We need a trim strip that closes the front edge of a gripper housing, above its open window. Take the middle of the housing's top front edge as origin.

Behind the strip is the edge of a 15 mm top plate, set back 4 mm from the housing's front. It has seven M4 threads, 7.5 mm below the top, at 88 mm pitch from the middle outward. At both ends stand the ears of a sheet shell, with their edges 285 mm from the middle; the strip goes in last, between them, and should end flush with them in front. Jaws slide past inside the window, and operators' sleeves brush along the front, so nothing may stick out. It carries no load beyond a knock. Oily workshop air. Five a year.

Flush with the ears means a thickness of exactly the 4 mm set-back, so I use 4 mm 6061 sheet, cut by laser. It needs no paint in oily air.

The length is 569 mm in an opening of 570. The 0.5 mm at each end lets the strip drop in after the shell, whose bends won't be exact. It is 18 mm high, so it covers the 15 mm plate edge and hangs 3 mm below it, which hides the joint from the front.

Seven 4.5 mm holes match the threads. Each is countersunk to 9 mm for a flat-head M4, so no head stands out to catch a sleeve. The countersink is 2.25 mm deep and leaves 1.75 mm of straight hole under it.

All the outer edges are broken by 0.3 mm, front and back. Left sharp from the laser, they could carry a burr that catches a sleeve or cuts a hand.

The part in build123d (millimetres):

```python
"""Edge strip, drawn from the middle of its top back edge, 4 mm behind the housing's front: x along it, y up, z to the front."""

from build123d import *

UP = (0, 0, 1)
DOWN = (0, 0, -1)
CLEAR = {4: 4.5, 5: 5.5, 6: 6.6, 8: 9, 10: 11}
TOP_T = 15
WINDOW_X = 285
EDGE_Z = -TOP_T / 2
STRIP_H, STRIP_T, STRIP_SINK = 18, 4, 9
EDGE_BREAK = 0.3  # on all outer edges, for sleeves and hands
STRIP_SCREW_X = [88 * k for k in range(-3, 4)]
BASE = (Align.CENTER, Align.CENTER, Align.MIN)


def peg(at, way, d, length, mode=Mode.ADD):
    with Locations(Plane(at, z_dir=way)):
        Cylinder(d / 2, length, align=BASE, mode=mode)


def drill(at, way, d, depth):
    peg(at, way, d, depth, Mode.SUBTRACT)


def sink(at, way, d, to):
    """A 90 degree countersink or lead-in, from diameter d at the face down to the hole."""
    with Locations(Plane(at, z_dir=way)):
        Cone(d / 2, to / 2, (d - to) / 2, align=BASE, mode=Mode.SUBTRACT)


with BuildPart() as strip:
    with BuildSketch(), Locations((0, -STRIP_H / 2)):
        Rectangle(2 * WINDOW_X - 1, STRIP_H)
    extrude(amount=STRIP_T)
    chamfer(strip.edges(), EDGE_BREAK)
    for x in STRIP_SCREW_X:
        drill((x, EDGE_Z, 0), UP, CLEAR[4], STRIP_T)
        sink((x, EDGE_Z, STRIP_T), DOWN, STRIP_SINK, CLEAR[4])

result = strip.part
```
